- Guides six moving lines over the rising part of a mast, side by side and without rubbing.
- Datum: the face of the plate that carries the fixed axle.
- Lines, by diameter and distance from that face: 13 mm at 21, 37 and 53; 9 mm at 67; 5 mm at 77; 6 mm at 85.5.
- The hoses bend to 50 mm radius, the cables to five times their diameter.
- All six centrelines must run at 74 mm radius.
- Bearing: double-row, 25 x 62 x 25.4 mm, from 14 to 39.4 mm off the plate. Its outer ring turns.
- Room: 103 mm from the plate to a cylinder, and 84 mm radius to a passing bracket.
- Ties hold the lines to that bracket; at full lift they stand 14 and 40 mm below the axle.
- Load under 200 N; about one and a half turns per lift; -10 to 40 °C, dust.
- 30 a year.

Light load, slow turning and cable jackets that mustn't chafe point to acetal. At 30 a year it is turned from bar.

Each groove is 1 mm wider than its line, and its floor is set so that every centreline runs at 74 mm: 135 mm across for the 13 mm lines, 143 for the thinnest. All lines then move at one speed and none slips. The rim is 164 mm across, which sinks even the thick hoses fully and leaves 2 mm to the passing bracket. Ribs of 2 and 3 mm keep the lines apart within 81 mm of width.

The ribs' edges are rounded to 0.5 mm: with only 0.5 mm of play to each side, a line that runs in askew would chafe on sharp ones.

One change is asked of the neighbours. With the ties 14 and 40 mm below the axle, the ribs run into them at full lift, by up to 15 mm, for they clear them only from 49 mm below the axle. Lower ribs are no cure, as the upper tie lies as deep as the groove's floor. So the plate's designer is asked to set the axle 60 mm higher, and whoever draws the lines to make them 120 mm longer. The ties then stand 74 and 100 mm below the axle, and the upper one is 25 mm clear of where the ribs would meet it. Until both are done, the mast must stop short of full lift, while the upper tie is still more than 49 mm below the axle.

The bearing sits near the plate, which keeps the axle short; its two rows take the overhang. Acetal grows off steel when warm, so the seat is bored 0.2 mm under size, with a shoulder and a circlip groove to hold the ring. Beyond the seat the bore opens to 70 mm, so that bearing and circlip can go in.

The model, in CadQuery:

```python
"""Hose sheave, turned about z; z = 0 is its side toward the plate, 11 mm off the plate's face."""

import cadquery as cq

# each lane's diameter and its place along the axle, on a scale that has the plate's face at -147
LANES = {"pressure": (13, -126), "return": (13, -110), "head motor": (13, -94), "head power": (9, -80), "head bus": (5, -70), "head valves": (6, -61.5),
         "mast valves": (6, -52), "mast bus": (5, -44)}
OVER_SHEAVE = list(LANES)[:6]
SHEAVE_R = 74
SHEAVE_D = 164
SHEAVE_W = 81
RIB_EDGE_R = 0.5  # a line that runs in askew would chafe on a sharp edge
BEARING_OD = 62
BEARING_W = 25.4
BEARING_SEAT = BEARING_OD - 0.015  # M7, for an outer ring that turns; a shoulder and a circlip locate it
SHEAVE_SEAT = BEARING_OD - 0.2  # in acetal, which grows off its bearing when warm
LUG_T = 10
CHAIN_X = 178
PULLEY_GAP = 42
ROLLER_W = 34
ROLLER_GAP = 11
BEARING_GAP = 14


def half_section(profile):
    """The section to revolve about z, from (diameter, z) corners."""
    return cq.Workplane("XZ").polyline([(d / 2, z) for d, z in profile]).close()


CIRCLIP_D = 65
CIRCLIP_GROOVE = 2.15
BEARING_SHOULDER = 50


def bearing_bore(width, seat, d=BEARING_SEAT):
    """From the open end down to the shoulder: lead-in, circlip groove and seat."""
    groove = seat + BEARING_W
    return [(d + 2, width), (d, width - 1), (d, groove + CIRCLIP_GROOVE), (CIRCLIP_D, groove + CIRCLIP_GROOVE), (CIRCLIP_D, groove), (d, groove), (d, seat), (BEARING_SHOULDER, seat), (BEARING_SHOULDER, 0)]


SHEAVE_X, SHEAVE_MOUTH = PULLEY_GAP / 2 + LUG_T - CHAIN_X + ROLLER_GAP, 70
SHEAVE_GROOVES = [(2 * SHEAVE_R - d, x - SHEAVE_X - (d + 1) / 2, x - SHEAVE_X + (d + 1) / 2) for d, x in map(LANES.get, OVER_SHEAVE)]  # floor and flanks
SHEAVE_BORE = [(SHEAVE_MOUTH, SHEAVE_W), (SHEAVE_MOUTH, ROLLER_W), *bearing_bore(ROLLER_W, BEARING_GAP - ROLLER_GAP, SHEAVE_SEAT)]
profile = [(SHEAVE_D, 0), *[corner for floor, z0, z1 in SHEAVE_GROOVES for corner in ((SHEAVE_D, z0), (floor, z0), (floor, z1), (SHEAVE_D, z1))], (SHEAVE_D, SHEAVE_W), *SHEAVE_BORE]

result = (
    half_section(profile)
    .revolve(360, (0, 0), (0, 1))
    .edges(cq.selectors.RadiusNthSelector(-1))
    .fillet(RIB_EDGE_R)
)
```
